Design the sweeping surface for the right half of a pool robot's brush. It loosens dirt from tiles or liner and moves it back and toward the robot's middle, where a suction slot 128 mm wide follows.

It grips a stiff twelve-sided core, 32 mm across flats, that runs from 6.5 to 142.5 mm right of the centre plane. Round the brush's axis:
- the floor is 39.3 mm below;
- the hull is 41.7 mm behind and 43.5 mm above;
- a support plate reaches 1.75 mm right of the centre plane, and its 12 mm boss 6.1 mm;
- the hull's side wall is at 144 mm.

The brush turns at 98 rpm, its underside moving rearward. The whole robot presses on the floor with only about 5 N, so this half may take no more than about 1 N of it. Chlorinated water. 20,000 a year.

With 1 N to spend, the fins must fold rather than carry the robot. They are soft TPE of about 50 Shore A, 19 mm tall, and taper from 2 mm at the root to 1 mm at the tip. At 39.5 mm radius they reach 0.2 mm past the floor line. I expect about 1 N per half, to be confirmed by test.

Sixteen rows stand round the tube. Each row is broken by a 7 mm gap every 47 mm, and the gaps shift 2.9 mm from row to row. So the gaps leave no unswept strip between the sleeve's ends. Their winding should lead dirt toward the middle: with the underside moving rearward, each row that comes down has its gaps 2.9 mm nearer the centre plane than the row before. Wound the other way, the gaps would step 2.9 mm outward and lead dirt away from the suction slot. The left half must be wound as the mirror image of this one, which I ask of its designer. The fins start 3.5 mm from the centre plane, 3 mm before the tube does, to keep the bare strip in the middle narrow.

The tube's twelve-sided bore is 0.3 mm smaller than the core and so grips it. Its wall is over 4 mm. It is moulded in four jaws that draw straight out, and the soft fins slip from their slots. One row of four small holes and three shallow pockets complete it.

The model, in CadQuery:

```python
"""Right sleeve, drawn about the brush's axis: z points to the robot's right, and z = 0 is its centre plane."""

import math
import cadquery as cq

BRUSH_R, SLEEVE_R, SLEEVE_X = 39.5, 20.5, (3.5, 142.5)
SLEEVE_HOLES, SLEEVE_TABS = (13, 47, 95, 131), [(25, 60), (71, 106), (117, 140)]  # along the sleeve
FIN_ROWS, FIN_PITCH, FIN_GAP, FIN_T = 16, 47, 7, (2, 1)  # thickness at root and tip
CORE_FLATS = 32
CORE_X = (6.5, 142.5)


def sleeve_bore():
    across_corners = (CORE_FLATS - 0.3) / math.cos(math.pi / 12)
    return cq.Workplane("XY", origin=(0, 0, x0)).polygon(12, across_corners).extrude(x1 - x0)


def sleeve_holes(hand):
    """A row of holes between the first two rows of fins."""
    return (
        cq.Workplane("YZ", origin=(CORE_FLATS / 2 - 3, 0, 0))
        .pushPoints([(hand * 3.9, x) for x in SLEEVE_HOLES])
        .circle(2.5 / 2)
        .extrude(10)
    )


hand = -1  # the underside moves rearward, so this winding steps the gaps toward the robot's middle

(x0, x1), (root, tip) = SLEEVE_X, FIN_T
taper = (
    cq.Workplane("XY", origin=(0, 0, x0))
    .polyline([(SLEEVE_R - 1, -root / 2), (BRUSH_R, -tip / 2), (BRUSH_R, tip / 2), (SLEEVE_R - 1, root / 2)])
    .close()
    .extrude(x1 - x0)
    .edges("|Z and >X")
    .fillet(0.4)
)

sleeve = cq.Workplane("XY", origin=(0, 0, CORE_X[0])).circle(SLEEVE_R).extrude(x1 - CORE_X[0])

fins = []
for row in range(FIN_ROWS):
    for k in range(-1, 4):
        start = x0 + FIN_PITCH * (k + row / FIN_ROWS)
        a, b = max(start, x0), min(start + FIN_PITCH - FIN_GAP, x1)
        if b - a > 5:
            fin = (
                cq.Workplane("XZ")
                .polyline([(SLEEVE_R - 1, a), (BRUSH_R, a + 0.8), (BRUSH_R, b - 0.8), (SLEEVE_R - 1, b)])
                .close()
                .extrude(2, both=True)
                .intersect(taper)
                .rotate((0, 0, 0), (0, 0, 1), hand * 360 * row / FIN_ROWS)
            )
            fins.append(fin.val())

sleeve = sleeve.union(cq.Workplane("XY").newObject(fins))
sleeve = sleeve.cut(sleeve_bore()).cut(sleeve_holes(hand))

for z0, z1 in SLEEVE_TABS:
    tab = (
        cq.Workplane("XY", origin=(SLEEVE_R - 0.8, 0, z0))
        .box(1.3, 4.4, z1 - z0, centered=(False, True, False))
        .rotate((0, 0, 0), (0, 0, 1), hand * 540 / FIN_ROWS)
    )
    sleeve = sleeve.cut(tab)

result = sleeve
```
